The front idler of a robot's track sits in a sliding fork, and this part lets the fork be both clamped and pushed forwards. Measured from the idler's axle, two M4 clamp screws come through the fork's flat inner plate 36 mm behind and 5 mm above, and 54.5 mm behind and 9.5 mm below, and stand 6 mm out of it; the hull wall is 13 mm from that plate. A fixed post, 2.5 mm below the axle's height, has its front face 61 mm behind the axle with a new track and 70 mm with a worn one, and an M4 x 40 screw turned from the front must push on it with up to 326 N. Mud and water reach it, and 600 a year are needed.

One piece can be the nut of all three screws, so nothing has to be held with a spanner in a 13 mm gap. It is sawn 28 mm long from 25 x 10 mm 6061-T6 flat bar, then drilled and tapped in a jig. Its 10 mm thickness leaves 3 mm to the hull.

The two clamp threads go right through, and the screws hold by 6 mm, one and a half diameters. The jack screw's hole runs lengthwise between them, with at least 3 mm of metal to each.

Only the last 8 mm of that hole, towards the post, is threaded; the first 20 mm is drilled 4.5 mm, so the screw turns freely. At 326 N the thread sees only about 6.5 MPa. With a new track the screw's tip stands 2 mm out of the block, and after 9 mm of travel 11 mm, with its head still 1 mm clear in front. A standard M4 x 40 cap screw has only 20 mm of thread, and the block's thread then reaches 19 mm from its tip. With 10 mm threaded it would reach 21 mm, and the screw would jam about 1 mm before the end of the travel.

The part in CadQuery (millimetres):

```python
"""Tension block. Flat bar; x counts backwards and y upwards from the idler's axle, z from the middle of the bar's thickness."""

import cadquery as cq

CLEAR = {2: 2.4, 3: 3.4, 4: 4.5, 5: 5.5}  # clearance holes
IDLER = (-170, 63.5)
FIRST_PIVOT, PIVOT_PITCH, PIVOT_RAKE = (-120.5, 29.5), 47, 1.2
LAST_PIVOT_Z = 38
PIVOTS = [(FIRST_PIVOT[0] + k * PIVOT_PITCH, FIRST_PIVOT[1] + k * PIVOT_RAKE if k < 5 else LAST_PIVOT_Z) for k in range(6)]
LOW_SCREWS = [(x + 27.5, z + 9) for x, z in PIVOTS[:4]]
MOUNTS = [(-105.5, 61), (-17, 71), (79, 70), LOW_SCREWS[0], LOW_SCREWS[3]]
FORK_SCREWS = [(36, 5), (54.5, -9.5)]
TENSION_X, TENSION_BAR = (31, 59), (25, 10)  # a block on the inner fork plate is the nut of both clamp screws and of the jack screw
JACK_Z = MOUNTS[0][1] - IDLER[1]
JACK_THREAD = 8  # with a worn track it reaches 19 from the jack screw's tip; the screw has 20 of thread

result = (
    cq.Workplane("XY", origin=(TENSION_X[0], JACK_Z, 0))
    .box(TENSION_X[1] - TENSION_X[0], *TENSION_BAR, centered=(False, True, True))
    .faces(">Z")
    .workplane(origin=(0, 0, 0))
    .pushPoints(FORK_SCREWS)
    .hole(2 * 2)
    .faces("<X")
    .workplane(origin=(TENSION_X[0], JACK_Z, 0))
    .cboreHole(2 * 2, CLEAR[4], TENSION_X[1] - TENSION_X[0] - JACK_THREAD)
)
```
